This plate is the top of the lifting yoke, and the mannequin's two legs stand on it in full view. Datum: the plate's centre, x across the body.

From above: two round leg posts, 120 mm across, at x = ±100. Under each post a locating spigot stands on the plate, with a 19.7 mm pilot in its centre, and is pulled down by two M8 screws from below, at y = ±26. A connector with an M16 thread goes through at x = 147.

From below: four spacers, 20 mm across, press on it round those M8 screws. Two lift rods stand at x = 0, y = ±19.5, tapped M8 and screwed on from above, with nothing left standing proud. A plastic cover ends under the plate, with a rim of 336 x 148 mm and 54 mm corners, and its edge should be hidden.

The posts bring 42 kg in all, and a sideways push on the mannequin shifts up to 425 N from one to the other. Fabric brushes over the edges. 100 per year.

Two posts at ±100 need 320 mm of length, and the cover's rim asks for a little more. A plate of 340 x 152 mm with 56 mm corners overhangs the rim by 2 mm all round and hides its cut edge.

The load stands on the posts, and the rods lift in the middle, so the plate bends across x = 0: (206 + 425) N x 100 mm = 63 N m at worst. Two countersinks leave 116 mm of width there. At 8 mm thickness the section is 1,237 mm³ and the stress 51 MPa, low for 6061-T6. The thickness also sinks the heads of the M8 countersunk screws, about 5 mm deep.

It is flat, so it is laser-cut. The tie holes are 9 mm, the pilot holes 20 and the connector's 16.5. Cloth would catch on the sharp edges that the laser leaves, so the outline is chamfered by 0.5 mm, above and below, before the plate is polished. That still leaves 1.5 mm of overhang at the underside. Polishing and chrome give the visible face a finish that wipes clean.

The part in OpenSCAD (millimetres):

```openscad
// Yoke plate.

$fn = 192;

THIGH_X = 100;
LIFT_ROD_Y = 19.5;
YOKE_T = 8;
YOKE_PLATE = [340, 152, 56];  // length, width, corner radius
EDGE_BREAK = 0.5;  // so that cloth doesn't catch on the outline
TIE_Y = 26;
DOCK_PILOT = [20, 6];
DOCK_PLUG_R = 47;
DOCK_PLUG_D = 16;
CLEAR_M8 = 9;
eps = 0.01;

TIE_SPOTS = [for (x = [-1, 1], y = [-1, 1]) [x * THIGH_X, y * TIE_Y]];

module outline(inset = 0) {
    r = YOKE_PLATE[2];
    hull()
        for (x = [-1, 1], y = [-1, 1])
            translate([x * (YOKE_PLATE[0] / 2 - r), y * (YOKE_PLATE[1] / 2 - r)])
                circle(r - inset);
}

module blank() {
    hull() {
        linear_extrude(YOKE_T)
            outline(EDGE_BREAK);
        translate([0, 0, EDGE_BREAK])
            linear_extrude(YOKE_T - 2 * EDGE_BREAK)
                outline();
    }
}

module drill(spots, d) {
    for (p = spots)
        translate([p[0], p[1], -eps])
            cylinder(d = d, h = YOKE_T + 2 * eps);
}

// Seats for ISO 10642 screws, sunk from the top face.
module countersink(spots, size, clear) {
    drill(spots, clear);
    for (p = spots)
        translate([p[0], p[1], YOKE_T - 0.62 * size])
            cylinder(r1 = size / 2, r2 = 1.12 * size + eps, h = 0.62 * size + eps);
}

difference() {
    blank();
    drill(TIE_SPOTS, CLEAR_M8);
    drill([for (s = [-1, 1]) [s * THIGH_X, 0]], DOCK_PILOT[0]);
    drill([[THIGH_X + DOCK_PLUG_R, 0]], DOCK_PLUG_D + 0.5);
    countersink([for (y = [-LIFT_ROD_Y, LIFT_ROD_Y]) [0, y]], 8, CLEAR_M8);
}
```
